- Closes the top of a robot's head and holds its microphone board.
- Datum: where the head's upright axis meets the rim of the bowl below. That rim is an oval, 264 x 220 mm, in a plane that slopes 3 degrees down to the front. The bowl's inside lies 3.8 mm within that oval.
- Two 2.9 mm screws come through the bowl's back wall from outside, 25 mm to each side, 5 mm below the datum. The wall's inside is 104 mm behind the axis there.
- Microphone board: level, 72 mm across, top face 20 mm above the datum, fixed from below by three 2.2 mm screws on an 18 mm radius, 120 degrees apart, one of them straight behind the axis.
- Six microphones on a 31 mm radius, 60 degrees apart, one of them straight ahead of the axis, 6 mm high, each with a foam ring 9 mm across that should be squeezed to 2 mm. They must hear outside sound only through their own openings.
- Top no more than 50 mm above the datum.
- 200 a year.

The cap is a shallow dome in ABS, 2.5 mm thick, moulded, painted and parted at its rim. It rises 36 mm: enough for the board, the microphones and their seals, with the rest of the 50 mm unused.

A lip reaches 3 mm down inside the bowl and centres the cap. Its side leans, so it finds its way in.

Under the dome stand six bosses that end 8 mm above the board's top face. That is the 6 mm of a microphone and the 2 mm of squeezed foam, so each microphone is sealed to its own 3 mm port. Three thinner bosses reach down to the board and take its screws.

At the back, two lugs hang down behind the bowl's wall for the fixing screws. Their holes run across the mould's opening direction. For 200 caps a year I drill them in a jig, which spares the mould a slide.

CAD program (FreeCAD, mm):

```python
"""Head cap. Heights count from the floor under the robot: the brief's datum is at (0, 0, 1364), and the front is toward -y."""

import math
import FreeCAD as App
import Part
from FreeCAD import Vector

WALL = 3
SKIN, LEAN = 2.5, 0.6  # moulded covers: wall and least draft
BOND = 0.15  # gap between the lugs and the bowl's wall
PLATE = 4
PILOT = {2.2: 1.7, 2.9: 2.3, 3.9: 3.1}  # for thread-forming screws


def pair(x, *rest):
    """A point on the robot's left and its twin on the right."""
    return [(x, *rest), (-x, *rest)]


def sin(angle):
    return math.sin(math.radians(angle))


def cos(angle):
    return math.cos(math.radians(angle))


def tan(angle):
    return math.tan(math.radians(angle))


def around(radius, angles):
    """Points on a circle, at angles counted from straight ahead."""
    return [(radius * sin(a), -radius * cos(a)) for a in angles]


SHOULDER_Z = 1220
HEAD_Z = 1312
HEIGHT, HEAD_A, HEAD_B = 1400, 132, 110
BROW_Z = 1364
BROW_TILT = 3
BROW = App.Placement(Vector(0, 0, BROW_Z), App.Rotation(Vector(1, 0, 0), BROW_TILT))
BOWL_T = 4.3
HEAD_TOP = HEAD_Z + PLATE
BOWL_WAIST = HEAD_TOP + WALL / 2
CAP_SCREWS = pair(25, 106, 1359)
MIC_Z, MIC_H, MIC_HOLES, MIC_PORTS = 1384, 6, around(18, (60, 180, 300)), around(31, range(0, 360, 60))
MIC_SEAL, MIC_SEAL_FITTED = (9, 3, 3), 2  # foam, squeezed by a third


def cones(d, points, start, end):
    """Drafted bosses, d across at start and wider toward end."""
    length = end - start
    return [Part.makeCone(d / 2, d / 2 + length * tan(LEAN), length, Vector(x, y, start)) for x, y in points]


def holes(d, points, start, end):
    return [Part.makeCylinder(d / 2, end - start, Vector(x, y, start)) for x, y in points]


def oval(a, b, z):
    return Part.Wire([Part.Ellipse(Vector(0, 0, z), a, b).toShape()])


def rectangle(x1, x2, y1, y2, z):
    return Part.makePolygon([Vector(x1, y1, z), Vector(x2, y1, z), Vector(x2, y2, z), Vector(x1, y2, z), Vector(x1, y1, z)])


def head_oval(inset, lean=LEAN):
    """The head's upright wall, inset under its skin at the waist, and narrowing upward by lean."""
    return Part.makeLoft([oval(*(r - inset - (z - BOWL_WAIST) * tan(lean) for r in (HEAD_A, HEAD_B)), z) for z in (SHOULDER_Z, HEIGHT)], True, True)


def crown(inset, skirt=0):
    """The head's shallow dome, on a rim 3 high, with its side carried on down by skirt."""
    a, b, rise = HEAD_A, HEAD_B, HEIGHT - BROW_Z
    radius = (a ** 2 + (rise - 3) ** 2) / (2 * (rise - 3))
    bottom, top = -2 * inset - skirt, 2 * rise
    side = [a - 2.6 * inset - z * tan(BROW_TILT + 2) for z in (bottom, top)]
    dome = Part.makeCone(*side, top - bottom, Vector(0, 0, bottom))
    dome = dome.common(Part.makeSphere(radius - inset, Vector(0, 0, rise - radius)))
    stretch = App.Matrix()
    stretch.scale(1, (b - 2.6 * inset) / (a - 2.6 * inset), 1)
    return dome.transformGeometry(stretch).transformed(BROW.toMatrix())


def make_head_cap():
    lip = Part.makeLoft([oval(HEAD_A - inset, HEAD_B - inset, z) for z, inset in ((-3, 4.5), (1, 4))], True, True)
    cap = crown(0).fuse(lip.transformed(BROW.toMatrix()))
    cap = cap.cut(crown(SKIN))

    room = crown(0.5, 20)
    for x, y, z in CAP_SCREWS:
        top, bottom = BROW_Z + 22, z - 3.5
        draft = (top - bottom) * tan(LEAN)
        lug = Part.makeLoft([
            rectangle(x - 2.9 + draft, x + 2.9 - draft, y - 14 + draft, y - draft, bottom),
            rectangle(x - 2.9, x + 2.9, y - 14, y, top),
        ], True, True)
        lug = lug.common(head_oval(BOWL_T + BOND, -LEAN))
        cap = cap.fuse(lug.common(room))
        cap = cap.cut(Part.makeCylinder(PILOT[2.9] / 2, 15, Vector(x, y, z), Vector(0, -1, 0)))

    inside = crown(0.5)
    cap = cap.fuse([boss.common(inside) for boss in cones(4.6, MIC_HOLES, MIC_Z, HEIGHT)])
    cap = cap.cut(holes(PILOT[2.2], MIC_HOLES, MIC_Z, MIC_Z + 8))
    cap = cap.fuse([boss.common(inside) for boss in cones(7, MIC_PORTS, MIC_Z + MIC_H + MIC_SEAL_FITTED, HEIGHT)])
    return cap.cut(holes(MIC_SEAL[1], MIC_PORTS, MIC_Z, HEIGHT + 1))  # microphone ports


result = make_head_cap()
Part.show(result)
```
